- Covers the palm-side half of a robotic thumb's middle segment; a mirrored half closes the other side. 1,000 a year.
- Datum: middle joint axis and the thumb's middle plane, X to the tip, Y to the bending side. Heights are from that plane.
- Steel axles, 3 mm and tapped M2, end at height 9.9 at (0, 0) and (-2.3, -6.3), and at 7.4 at (22.5, 0).
- Inside: a metal core to height 4.6, and links and a plate to 8.3 round the first joint. A 5.2 mm thick lever swings at the far joint. A 1.5 mm thick end link in the middle plane moves it, and enters from the bending side beside the first joint.
- The first segment's cover has its inner face at 9.8. Its 5 mm screw boss reaches down to the plate and travels round the joint from (-7.3, 4.3), thumb open, to (-2.3, 8.1), thumb bent. The joint turns 44 degrees, and no gap may open between the two.
- A stretched soft band will sit flush round the middle.
- Height limit 12. Grip load 20 N.

The shape is a shallow half bowl, so PC-ABS in a plain two-plate mould suits it, parted in the thumb's middle plane. Inner faces have draft and the mould needs no slides. The lever's pocket and the end link's notch, 2.9 and 1.15 mm high, widen by 1 degree toward the parting plane, because upright walls would drag on the mould's core. The ends of the band's bed, on the outside, widen by 1 degree away from that plane. The band's designer is asked to slope its ends to match: upright ones would leave 0.2 mm open at the top.

The wall is 2.1 mm. The band's bed takes 0.9 mm of that and still leaves 1.2 mm.

To keep the turning joint closed, a flat skirt reaches back under the first segment's cover. Only 1.5 mm lies between plate and cover. The skirt runs from height 8.5 to 9.55, with 0.2 mm free below and 0.25 mm above. On the bending side its edge follows the path of the cover's boss, 0.3 to 0.4 mm clear of it. A straight edge that stops short of the boss would leave a notch over 3 mm wide between cover and shell at full bend, with only the steel plate below it. This edge narrows the notch to about 1.9 mm, and the boss allows hardly more.

So the shell alone doesn't close the joint, and the bending side's wall has a wider gap. There the shell begins 3 mm beyond the joint's axis and the cover ends 2 mm before it: 5 mm lie open in a straight thumb, and over 7 mm when it opens fully. No flat skirt can close that. The soft band's designer is asked for a flap, 0.5 mm thick, that reaches back over both gaps. On the bending side it is fixed to the cover, with 8 mm free between shell and cover for the open thumb; it is moulded to fold outward, into the crook of the bent thumb. On the palm face a slit parts it from the rest, and it lies loose on the cover, to 11 mm behind the joint's axis. Fixed there too, its slack would fold into three layers, 1.5 mm on the cover's outer face at 11.1, and at 12.6 pass the limit. Loose, it comes to height 11.6. Until the band has this flap, the joint isn't closed.

Three M2 countersunk screws go into the axles. Their heads lie flush at heights 10.8 and 8.3, so each cone meets the steel mouth 0.9 mm down. The screw is tightened on metal and only traps the plastic, which can't creep loose. Holes of 3.1 mm fit over the axle ends. A local pocket clears the lever at the far joint, and a notch in the rim lets the end link in.

CAD program (CadQuery, mm):

```python
"""Thumb palm shell."""

import math
import cadquery as cq


def polar(radius, angle):
    return radius * math.cos(math.radians(angle)), radius * math.sin(math.radians(angle))


M2_HEAD = 3.8
BLADE = 1.5  # thickness of the end link
TONGUE = 5.2
FORK = 9.2
AXLE_HOLE = 3.1
SKIN = 0.9  # thickness of the soft band
KNUCKLE_SCREW_Z = 8.3
MIDDLE = 22.5
ROD_PIN = polar(6.7, -110)
SKIRT_Z = (8.5, 9.55)
THUMB_SCREW_Z = 10.8
THUMB_MIDDLE = [(-8, -14.1, 6, 10.9, 4), (-3.5, -15.8, 6.7, 10.9, 4), (0, -16.2, 7.3, 10.9, 4), (5, -15.3, 8.1, 10.7, 3.8), (11, -13.5, 7.5, 10.1, 3.4),
                (16, -12.4, 6.6, 9.3, 3.2), (20, -10.9, 6, 8.7, 3.2), (23, -9.4, 5.6, 8.4, 3.2), (27, -7.6, 5.2, 8, 3.2)]
MIDDLE_WALL = 2.1
MIDDLE_STEP = [(3.6, 10), (3, 6.4), (-2.4, 3.8), (-5.4, -0.3), (-6.4, -5.4), (-6.4, -11), (-4.9, -17.5)]
MIDDLE_EAR = [(22.6, -13), (22.9, -9), (24, -5.2), (25.6, -2.2), (26.1, 0.2), (24.9, 2.7), (21.6, 4.8), (20.6, 9)]
MIDDLE_SKIRT = [(0, 5.8, 0.8), (-3.7, 4.7, 5.5), (-6.3, 0.2, 2.7), (-9.7, 2.4, 0.8),  # along the path of the cover's boss
                (-13.5, -2, 3), (-15.2, -5.6, 2), (-12.6, -10.4, 12), (-8, -14, 6), (-4, -13.4)]
LINK_RELIEF = [(0, 0), (14, 0), (14, 4), (9.6, 5.2), (9.4, 10), (0, 10)]  # for the end link
LEVER_RELIEF = [(15, 0), (15, -8), (21, -8.6), (23, -8.2), (28, -8.2), (28, 8), (20.6, 8), (20.6, 2.7)]  # for the end's lever
MIDDLE_SCREW_Z, END_BOSS_Z = (THUMB_SCREW_Z, THUMB_SCREW_Z, KNUCKLE_SCREW_Z), 6.6
SLEEVE_ROOT = [(12.5, -17), (11, -13), (8.3, -10.6), (6.9, -7.5), (7.1, -3), (6.3, -0.2), (4.7, 3.1), (5.1, 6.8), (5.5, 10)]
SLEEVE_END = [(20.3, -17), (20.5, -10.7), (20.7, -5.9), (19.6, -3.1), (18.3, 0.2), (18.6, 3.8), (18.6, 10)]
DRAFT = math.tan(math.radians(1))


def outline(corners, z):
    """A closed wire at height z through corners (x, y), rounded where a radius follows."""
    points, ends = [cq.Vector(c[0], c[1]) for c in corners], []
    for k, corner in enumerate(corners):
        here = points[k]
        if len(corner) < 3:
            ends.append((here, None, here))
            continue
        back, on = (points[k - 1] - here).normalized(), (points[(k + 1) % len(points)] - here).normalized()
        half, radius = back.getAngle(on) / 2, corner[2]
        leg = radius / math.tan(half)
        ends.append((here + back * leg, here + (back + on).normalized() * (radius / math.sin(half) - radius), here + on * leg))
    path = cq.Workplane("XY", origin=(0, 0, z)).moveTo(ends[0][0].x, ends[0][0].y)
    for (first, middle, last), after in zip(ends, ends[1:] + ends[:1]):
        if middle is not None:
            path = path.threePointArc(middle, last)
        if (after[0] - last).Length > 1e-6:
            path = path.lineTo(after[0].x, after[0].y)
    return path.close()


def flowing(first, second, z):
    """A closed wire at height z: a smooth curve through each run of points, the runs joined by lines."""
    return cq.Workplane("XY", origin=(0, 0, z)).spline(first).lineTo(*second[0]).spline(second).close()


def between(section, low, high):
    """A ruled solid from the section at Z low to that at high."""
    return cq.Workplane(obj=cq.Solid.makeLoft([section(z).val() for z in (low, high)], True))


def peg(at, d0, d1, z0, z1):
    """A cone along Z, from diameter d0 at z0 to d1 at z1."""
    return cq.Workplane(obj=cq.Solid.makeCone(d0 / 2, d1 / 2, z1 - z0, cq.Vector(*at, z0), cq.Vector(0, 0, 1)))


def sunk_hole(at, face, through):
    """Hole for an axle's end and its countersunk M2, whose head is flush at Z face."""
    d = AXLE_HOLE
    cone = (M2_HEAD - d) / 2 + 0.2
    profile = [(0, face + 2), (M2_HEAD / 2 + 0.1, face + 2), (M2_HEAD / 2 + 0.1, face - 0.1), (d / 2 + 0.05, face - cone), (d / 2 - 0.02, through), (0, through)]
    return cq.Workplane("XZ", origin=(*at, 0)).polyline(profile).close().revolve(360, (0, 0), (0, 1))


def even(rows, count):
    """Rows at even steps, on curves that pass through the given ones without overshoot."""
    steps = [math.hypot(b[0] - a[0], max(abs(v - u) for u, v in zip(a[1:4], b[1:4]))) for a, b in zip(rows, rows[1:])]
    rates = [[(v - u) / h for u, v in zip(a, b)] for a, b, h in zip(rows, rows[1:], steps)]
    slopes = [rates[0], *([2 * p * q / (p + q) if p * q > 0 else 0 for p, q in zip(a, b)] for a, b in zip(rates, rates[1:])), rates[-1]]
    out = []
    for i in range(count):
        s, k = i * sum(steps) / (count - 1), 0
        while k < len(steps) - 1 and s > steps[k]:
            s, k = s - steps[k], k + 1
        t, h = s / steps[k], steps[k]
        out.append([(1 + 2 * t) * (1 - t) ** 2 * a + t * (1 - t) ** 2 * h * p + t * t * (3 - 2 * t) * b + t * t * (t - 1) * h * q
                    for a, b, p, q in zip(rows[k], rows[k + 1], slopes[k], slopes[k + 1])])
    return out


def arch(x, y0, y1, mid, top, fullness, lean, count):
    """Half a section at x, from y1 over top to y0."""
    y, half, high, fine = (y0 + y1) / 2, (y1 - y0) / 2, top - mid, []
    lean, power = min(lean * abs(high), 0.5 * half), 2 / fullness
    for k in range(401):
        cos, sin = math.cos(k * math.pi / 400), math.sin(k * math.pi / 400)
        rise = sin ** power if 0 < k < 400 else 0
        fine.append((y + (half - lean * rise) * math.copysign(abs(cos) ** power, cos), mid + high * rise))
    run = [0]
    for a, b in zip(fine, fine[1:]):
        run.append(run[-1] + math.dist(a, b))
    points, i = [fine[0]], 0
    for k in range(1, count):
        s = run[-1] * k / count
        while run[i + 1] <= s:
            i += 1
        points.append([u + (v - u) * (s - run[i]) / (run[i + 1] - run[i]) for u, v in zip(fine[i], fine[i + 1])])
    points.append(fine[-1])
    ways = [cq.Vector(0, -lean, way * high).normalized() * (run[-1] / count) for way in (1, -1)]
    return cq.Edge.makeSpline([cq.Vector(x, u, v) for u, v in points], ways, parameters=list(range(count + 1)), scale=False)


def inset(rows, wall):
    """Rows moved in by a wall that is measured square to their slope."""
    out = []
    for k, row in enumerate(rows):
        a, b = rows[max(k - 1, 0)], rows[min(k + 1, len(rows) - 1)]
        out.append([row[0], *(row[i] + way * wall * math.hypot(1, (b[i] - a[i]) / (b[0] - a[0])) for i, way in ((1, 1), (2, -1), (3, -1))), row[4]])
    return out


def limb(rows, wall=0, past=0, lean=1.5, count=16, points=12):
    """The upper half of a link's smooth skin along X through rows (x, y0, y1, half, fullness), and what lies up to past below it."""
    rows = even(rows, count)
    slope, wires = math.tan(math.radians(lean)), []
    for x, y0, y1, half, n in inset(rows, wall) if wall else rows:
        upper = arch(x, y0, y1, -past, half, n, slope, points)
        chord = cq.Edge.makeLine(cq.Vector(x, y0, -past), cq.Vector(x, y1, -past))
        wires.append(cq.Wire.assembleEdges([upper, chord]))
    return cq.Workplane(obj=cq.Solid.makeLoft(wires))


def sleeve_outline(z):
    """The band's bed at height z; its ends lean apart, with draft."""
    return flowing([(x - z * DRAFT, y) for x, y in SLEEVE_ROOT], [(x + z * DRAFT, y) for x, y in SLEEVE_END[::-1]], z)


def middle_outline(z):
    return flowing([(x + z * DRAFT, y) for x, y in MIDDLE_STEP], [(x - z * DRAFT, y) for x, y in MIDDLE_EAR], z)


def plates_outline(z):
    return outline([(-9, -10 + z * DRAFT), (3.9 - z * DRAFT, -10 + z * DRAFT, 2), (3.9 - z * DRAFT, 4.2), (1.5 - z * DRAFT, 10), (-9, 10)], z)


def core_outline(z):
    """A belt round the two axles."""
    ra, rb = 3.5 - z * DRAFT, 3.3 - z * DRAFT
    out = math.degrees(math.acos((ra - rb) / MIDDLE))
    (xa, ya), (xb, yb) = polar(ra, out), polar(rb, out)
    return (
        cq.Workplane("XY", origin=(0, 0, z))
        .moveTo(xa, ya)
        .threePointArc((-ra, 0), (xa, -ya))
        .lineTo(MIDDLE + xb, -yb)
        .threePointArc((MIDDLE + rb, 0), (MIDDLE + xb, yb))
        .close()
    )


def middle_screws():
    """Each screw's place and the height of its head."""
    return list(zip(((0, 0), ROD_PIN, (MIDDLE, 0)), MIDDLE_SCREW_Z))


def middle_outside():
    bed = between(sleeve_outline, -1, 14).cut(limb(THUMB_MIDDLE, wall=SKIN, past=0.5))
    outside = (
        limb(THUMB_MIDDLE)
        .cut(bed)
        .intersect(between(middle_outline, -1, 12))
        .union(outline(MIDDLE_SKIRT, SKIRT_Z[0]).extrude(SKIRT_Z[1] - SKIRT_Z[0]))
    )
    for at, face in middle_screws():
        outside = outside.cut(sunk_hole(at, face, 4))
    return outside


def middle_room():
    top = SKIRT_Z[0]
    room = (
        limb(THUMB_MIDDLE, wall=MIDDLE_WALL, past=1)
        .cut(cq.Workplane("XY", origin=(-12, -12, top)).box(16.5, 24, 12 - top, centered=False))
        .cut(peg((MIDDLE, 0), 5.4, 5.5, END_BOSS_Z, 9))
        .union(between(plates_outline, -1, top))  # plates and links
        .union(between(core_outline, -1, FORK / 2 + 0.2))  # core
        .union(peg((MIDDLE, 0), AXLE_HOLE + 0.4, AXLE_HOLE + 0.2, -1, FORK / 2 + 1))
    )
    for relief, roof, way in ((LINK_RELIEF, BLADE / 2 + 0.4, 1), (LEVER_RELIEF, TONGUE / 2 + 0.3, -1)):  # their walls widen toward the parting plane
        def relief_outline(z):
            return outline([(x + way * (roof - z) * DRAFT * (y > 0), y - (roof - z) * DRAFT * (y < 0)) for x, y in relief], z)

        room = room.union(between(relief_outline, -1, roof))
    return room


result = middle_outside().cut(middle_room())
```
